In a toy that throws foam discs, a spinning rubber ring grips each disc by its edge. This hub carries the ring on the motor's shaft.

Heights are above the floor that the discs slide on, mm:
- The shaft comes from above, is 2 thick and knurled, and ends at 0.3. The motor's nose ends at 8.2.
- A roof lies at 6, with a 13 hole round the shaft. The floor has a 4 hole under it.
- Discs fill 0 to 5. They press into the ring from the side.
- The ring is 4.1 wide with a 9.2 bore, and about 20 outside when fitted. It wants 8 to 9 % stretch, as it loosens at speed, and must not slide down.
- The pocket round it is 21.6 wide.
- 7,800 rpm, up to 4 mNm.
- 120,000 a year.

At 7,800 rpm grip and balance come first. A 10 mm seat stretches the 9.2 mm ring by 8.7 %, so it stays tight as it spins. A flange 15 mm across and 0.9 mm thick under the ring stops it from sliding down; it stays 2.5 mm inside the ring's edge, clear of the discs. The upper edge is tapered, so the ring can be pushed on.

I mould the hub in acetal, which takes a press fit on the knurl without cracking. The bore is 1.95 mm and runs right through. A central boss stands 1.5 mm above the seat, into the hole in the roof, which makes the bore 6.5 mm long. Less its 0.3 mm lead-in, that gives 6.2 mm of grip on the shaft.

Rim and web are both 1.4 mm thick, so the part cools evenly and stays round. It hangs 0.5 mm above the floor.

The part in CadQuery (millimetres):

```python
"""Launch hub. z runs down along the motor's shaft, from the ring's upper end, 5.5 above the floor."""

import cadquery as cq

PIN_D = 2.0
PRESS = 0.05
DISC_T = 5
LAUNCH_HUB = 10
LAUNCH_FLANGE = (15, 0.9)  # under the ring


def turned(profile):
    """A profile of (radius, height) turned about z."""
    return cq.Workplane("XZ").polyline(profile).close().revolve(360, (0, 0, 0), (0, 1, 0))


def seat_hole(mouth, d, depth):
    """A straight seat for a steel pin, with its lead-in."""
    return turned([(0, -0.2), (d / 2 + 0.5, -0.2), (d / 2, 0.3), (d / 2, depth), (0, depth)]).translate(mouth)


r, rim, seat = LAUNCH_HUB / 2, LAUNCH_FLANGE[0] / 2, DISC_T - LAUNCH_FLANGE[1]
part = turned([
    (0, -1.5), (2.3, -1.5), (2.4, 1.8), (r - 1.4, 1.8), (r - 1.3, 0),
    (r - 0.35, 0), (r - 0.04, 0.5), (r, seat), (rim, seat), (rim, DISC_T),
    (r - 1.3, DISC_T), (r - 1.4, 3.2), (2.4, 3.2), (2.3, DISC_T), (0, DISC_T),
])
part = part.cut(seat_hole((0, 0, -1.5), PIN_D - PRESS, 8))

result = part
```
